Design the clamp that presses one end of a tungsten evaporation boat on its electrode. The boat is a strip 12.7 mm wide and 0.3 mm thick. It carries 200 A and reaches 1,800 °C in its middle.

The electrode is a water-cooled copper post, 25 mm in diameter. A slot 13 mm wide and 3 mm deep runs across its top, in line with the boat. The slot's floor, on the post's axis, is the datum. An M6 thread 13 mm deep goes down from there. The boat comes in from one side and stops 4.2 mm short of the axis, so the screw doesn't pass through it.

Boats are changed often, by gloved hand with one key. The clamp must press evenly, or the contact burns. Everything is in vacuum at 1 × 10⁻⁶ mbar: no zinc, no plating that evaporates. Each machine has four, which makes 120 a year.

The boat lies on one side of the screw only, so a flat bar would tilt and press on an edge. This jaw has a heel on the far side. Its underside is relieved by 0.3 mm, the boat's thickness, from the boat's side to 6 mm past the axis. The last 6.5 mm stays full height and rests on the post, so the jaw lies level.

The boat's contact is centred about 8.1 mm from the screw and the heel's 9 mm, so the boat gets slightly more than half of the screw's force. About 98 mm² of boat is pressed on the post: 200 / 98 = 2 A/mm².

The jaw is milled from oxygen-free copper bar and left bare. It takes heat from the boat's end and passes some current through its heel, and holds nothing that evaporates at this temperature.

At 12.7 × 25 mm it fits the slot with 0.15 mm each side and is as long as the post is wide. It is 8 mm thick, with a 6.6 mm hole.

CAD program (build123d, mm):

```python
"""Boat jaw. Rests on its heel and on the boat's end."""

import math
from build123d import *

CLEAR = {3: 3.4, 4: 4.5, 5: 5.5, 6: 6.6, 8: 9, 10: 11}
BOAT_W = 12.7
BOAT_T = 0.3
POST_D = 25
JAW_T = 8
JAW_HEEL = 6
ADD, CUT = Mode.ADD, Mode.SUBTRACT


def span(size, middle=0):
    return middle - size / 2, middle + size / 2


def corners(w, h, x=0, y=0):
    return [(x + i * w / 2, y + j * h / 2) for i, j in ((-1, -1), (1, -1), (1, 1), (-1, 1))]


def rounded(w, h, r, x=0, y=0):
    return [(*p, r) for p in corners(w, h, x, y)]


def block(x, y, z, mode=ADD):
    with Locations((sum(x) / 2, sum(y) / 2, sum(z) / 2)):
        Box(abs(x[1] - x[0]), abs(y[1] - y[0]), abs(z[1] - z[0]), mode=mode)


def pegs(d, points, a, b, plane=Plane.XY, mode=ADD):
    """Cylinders at points of the plane, from a to b along its normal."""
    with Locations(*[plane.location * Pos(u, v, (a + b) / 2) for u, v in points]):
        Cylinder(d / 2, abs(b - a), mode=mode)


def holes(d, points, a, b, plane=Plane.XY):
    pegs(d, points, a, b, plane, CUT)


def bent_line(points, radii, closed=False):
    """Straights through the points, each corner rounded to its radius."""
    points, knots = [Vector(*p) for p in points], []
    for k, (p, r) in enumerate(zip(points, radii)):
        if not r:
            knots.append((p, None, p))
            continue
        back, on = (points[k - 1] - p).normalized(), (points[(k + 1) % len(points)] - p).normalized()
        half = math.radians(back.get_angle(on)) / 2
        knots.append((p + back * (r / math.tan(half)), p + (back + on).normalized() * (r / math.sin(half) - r), p + on * (r / math.tan(half))))
    with BuildLine() as line:
        for k, (first, middle, last) in enumerate(knots):
            if middle is not None:
                ThreePointArc(first, middle, last)
            following = knots[(k + 1) % len(knots)][0]
            if (closed or k + 1 < len(knots)) and (following - last).length > 1e-6:
                Line(last, following)
    return line.wire()


def outline(points):
    """A face from corners (u, v) or (u, v, radius)."""
    return Face(bent_line([p[:2] for p in points], [p[2] if len(p) > 2 else 0 for p in points], closed=True))


def prism(points, a, b, plane=Plane.XY, mode=ADD):
    extrude(plane.offset(a) * outline(points), b - a, dir=plane.z_dir, mode=mode)


with BuildPart() as p:
    prism(rounded(BOAT_W, POST_D, 1), 0, JAW_T)
    block(span(BOAT_W), (-POST_D / 2, JAW_HEEL), (0, BOAT_T), CUT)
    holes(CLEAR[6], [(0, 0)], 0, JAW_T)

result = p.part
```
